I need the upper half of a split clamp that holds a rotor arm in a spraying drone. The arm is a 30 mm tube; take its axis as the datum. The lower half ends 0.5 mm below the axis and has M3 threads 19.5 mm to each side. Leave a 1 mm gap between the halves.

A deck plate, 2 mm thick, lies 20 mm above the axis and must be screwed down to your part. It has 3.4 mm holes at 12.5 mm to each side and, over half of the parts, one on the centreline, where a screw must also reach a 3.1 mm hole in the tube to stop it turning. Over the lower half's threads the plate has 6.5 mm openings, so a fitter can slacken the clamp with the plate in place. At full thrust the tube pushes up with 1.25 kN. It works in spray mist. We need 3,200 a year.

The clamp has to open from above while the deck stays on, so its screw heads must sit inside the part. I mill it from 6061-T6 as a block 48 mm wide, 19.5 mm high and 10 mm along the tube. The 30 mm half bore then sees 1,250 / (30 x 10) = 4.2 MPa.

The two clamp holes are counterbored 6.2 mm wide and 12 mm deep. That leaves 7.5 mm under the head, so an M3 x 16 screw crosses the gap and gets 7.5 mm of thread below. Each screw carries at most about 625 N of the tube's push. The 48 mm width leaves 1.4 mm outside the counterbores.

Two blind M3 threads, 7 mm deep, take the deck screws; their drill stops about 1.1 mm short of the bore. The centre M3 thread runs through the 5 mm crown, so its screw can enter the tube. The two edges of the bore along the gap are rounded 0.5 mm to spare the tube; the curved edges at its ends are drawn sharp and must be deburred.

The part in CadQuery (millimetres):

```python
"""Arm cap."""

import cadquery as cq

PITCH = {3: 0.5, 4: 0.7, 5: 0.8}  # ISO metric coarse threads
CLEAR = {3: 3.4, 4: 4.5, 5: 5.5}  # their clearance holes
LEAD_IN = 0.5
ARM_D = 30
PLATE_GAP = 40
CLAMP_W, CLAMP_T, CLAMP_GAP, CLAMP_SCREW_Y, CLAMP_ROUND = 48, 10, 1, 19.5, 1.5
CAP_SINK_D, CAP_SINK_L, DECK_SCREW_Y, DECK_THREAD_L = 6.2, 12, 12.5, 7


def tapped(part, points, d, depth):
    """A blind thread that goes down from each of the points; the tap drill runs three pitches further."""
    return (
        part.pushPoints(points)
        .hole(d, depth)
        .pushPoints(points)
        .hole(d - PITCH[d], depth + 3 * PITCH[d])
    )


def clamp():
    """Half of a split clamp; the arm runs along Z, and the face that lies on the plate looks to -Y."""
    arm = cq.Workplane("XY").circle(ARM_D / 2).extrude(CLAMP_T, both=True)
    return (
        cq.Workplane("XY", origin=(0, -PLATE_GAP / 2, 0))
        .box(CLAMP_W, (PLATE_GAP - CLAMP_GAP) / 2, CLAMP_T, centered=(True, False, True))
        .edges("|Z")
        .fillet(CLAMP_ROUND)
        .cut(arm)
        .edges("|Z")
        .edges(cq.selectors.BoxSelector((-ARM_D / 2, -CLAMP_GAP, -CLAMP_T), (ARM_D / 2, 0, CLAMP_T)))
        .fillet(LEAD_IN)
    )


cap = (
    clamp()
    .copyWorkplane(cq.Workplane("XZ", origin=(0, -PLATE_GAP / 2, 0)))
    .pushPoints([(0, 0)])
    .hole(3)  # M3 for the peg screw
    .pushPoints([(-CLAMP_SCREW_Y, 0), (CLAMP_SCREW_Y, 0)])
    .cboreHole(CLEAR[3], CAP_SINK_D, CAP_SINK_L)
)
cap = tapped(cap, [(-DECK_SCREW_Y, 0), (DECK_SCREW_Y, 0)], 3, DECK_THREAD_L)

result = cap
```
